In a mopping robot, a rotating sponge 386 mm long has to be wetted evenly from about 10 mm above its surface. A pump delivers 0.5 l/min of filtered, reused water through a push-in elbow for 8 mm tube at one end; the other end is plugged. Two holders, each 12 mm wide, clamp the bar 150 mm to either side of the sponge's middle. On the elbow's side a wall stands 209 mm from the middle, and the elbow reaches 12 mm past the bar's end; on the other side a cable crosses 188 mm from the middle. A UVC lamp shines close by. Make it for 400 robots a year.

The lamp would make most plastic tube brittle, and the water never leaves, so I choose stainless tube of 8 x 1 mm. It fits the elbow as it is. Sawn to 370 mm, it leaves room for the elbow on one side and 3 mm to the cable on the other.

For even wetting, the pressure must be nearly the same at every jet. Nine holes of 1 mm add up to 7.1 mm², a quarter of the bore's 28.3 mm². The water then moves through the tube at no more than 0.3 m/s and leaves the jets at 1.2 m/s, so the jets, and not the tube, set the flow.

The jets are 40 mm apart, from -160 to 160 mm, and point down at the sponge. At this pitch the outer ones miss the holders, which cover 144 to 156 mm. They are drilled in a jig through one wall only, and the tube is passivated.

CAD program (OpenSCAD, mm):

```openscad
// Feed bar.

$fn = 96;

feed_d = 8;
feed_half = 185;
feed_pitch = 40;
eps = 0.01;

feed_jets = [for (k = [-4:4]) k * feed_pitch];

module along_x(d, length) {
    rotate([0, 90, 0])
        cylinder(d = d, h = length, center = true);
}

difference() {
    along_x(feed_d, 2 * feed_half);
    along_x(feed_d - 2, 2 * (feed_half + eps));
    for (x = feed_jets)
        translate([x, 0, -feed_d])
            cylinder(d = 1, h = feed_d);
}
```
